A tilting laboratory mixer is locked at its set angle by hand, without tools, with two of these grips, one on each side. Each turns and holds a standard M6 × 25 bolt, whose hexagon head is 10 mm across flats and 4 mm high; measured from the face of the nylon washer on which the grip bears (22 mm across, with a 6.4 mm hole), the bolt must reach 17 mm inward to fill its nut. Users tighten it with about 1 N m and at most 2 N m, which pulls on the bolt with up to 1,700 N for as long as the angle is kept, in rooms of 5 to 40 °C where surfaces are wiped with 70% ethanol; 6,000 are needed a year.

The squeeze has to last, and that settles the material. Under the bolt's head the knob carries 1,700 N on 58 mm², or 29 MPa. A thermoplastic such as ABS would creep there and let the clamp slacken; bakelite, a thermoset, creeps far less and withstands ethanol.

It is moulded round the bolt, so the hexagon is held on all six flats and cannot turn. The head sits 8 mm above the knob's foot, which leaves 25 − 8 = 17 mm of thread standing out. The 16 mm foot bears wholly on the washer.

Three lobes reach 16 mm from the axis. Pressing on their sides about 14 mm out, three fingers give 1 N m with 1,000 / (3 × 14) = 24 N each. A neck holds the lobes 9 mm off the washer, where fingertips can get behind them. The neck widens up to the lobes' underside and the lobes narrow above it, so the mould can part at that plane. The top is slightly domed.

CAD program (FreeCAD, mm):

```python
"""Clamp knob."""

import math

import FreeCAD as App
import Part
from FreeCAD import Vector

CLAMP_D = 6
GRIP_R, GRIP_HUB_D, GRIP_NECK, GRIP_H, GRIP_BOLT_IN = 16, 16, 9, 17, 8


def polar(radius, angle, z=0):
    a = math.radians(angle)
    return Vector(radius * math.cos(a), radius * math.sin(a), z)


def hexagon(flats, high):
    corner_r = flats / 2 / math.cos(math.pi / 6)
    points = [polar(corner_r, 60 * i) for i in range(7)]
    return Part.Face(Part.makePolygon(points)).extrude(Vector(0, 0, high))


def hexagon_bolt(d, length, flats, high):
    shank = Part.makeCylinder(d / 2, length, Vector(0, 0, -length))
    return hexagon(flats, high).fuse(shank)


def make_clamp_bolt():
    return hexagon_bolt(CLAMP_D, 25, 10, 4)


def lobes(z, inset):
    """Outline of the three lobes at height z, drawn in by inset."""
    notch_at, notch_r, corner_r = GRIP_R + 13, GRIP_R + 2.5, 3
    corner_at = GRIP_R - corner_r
    # angle between the centres of a notch and of the rounded corners beside it
    spread = math.degrees(math.acos(
        (corner_at**2 + notch_at**2 - (notch_r + corner_r)**2) / (2 * corner_at * notch_at)))

    def corner(angle, notch):
        """Points of a rounded corner: on the rim, halfway, on the notch."""
        centre = polar(corner_at, angle, z)
        to_rim = polar(1, angle)
        to_notch = (notch - centre).normalize()
        halfway = (to_rim + to_notch).normalize()
        return [centre + v * (corner_r - inset) for v in (to_rim, halfway, to_notch)]

    edges = []
    for angle in (60, 180, 300):
        notch = polar(notch_at, angle, z)
        rim_1, mid_1, end_1 = corner(angle - spread, notch)
        rim_2, mid_2, end_2 = corner(angle + spread, notch)
        notch_mid = polar(notch_at - notch_r - inset, angle, z)
        rim_mid = polar(GRIP_R - inset, angle + 60, z)
        rim_end = polar(GRIP_R - inset, angle + 120 - spread, z)
        edges += [
            Part.Arc(rim_1, mid_1, end_1).toShape(),
            Part.Arc(end_1, notch_mid, end_2).toShape(),
            Part.Arc(end_2, mid_2, rim_2).toShape(),
            Part.Arc(rim_2, rim_mid, rim_end).toShape(),
        ]
    return Part.Wire(edges)


# the lobes run 2 mm past the top, and the sphere crowns them
grip_high = GRIP_H - GRIP_NECK + 2
grip_inset = grip_high * math.tan(math.radians(2))
knob = Part.makeLoft(
    [lobes(GRIP_NECK, 0), lobes(GRIP_NECK + grip_high, grip_inset)], True, True)
knob = knob.common(Part.makeSphere(50, Vector(0, 0, GRIP_H - 50)))
knob = knob.fuse(Part.makeCone(GRIP_HUB_D / 2, GRIP_HUB_D / 2 + 0.4, GRIP_NECK)).removeSplitter()
knob = knob.cut(make_clamp_bolt().translated(Vector(0, 0, GRIP_BOLT_IN)))

result = knob.removeSplitter()
Part.show(result)
```
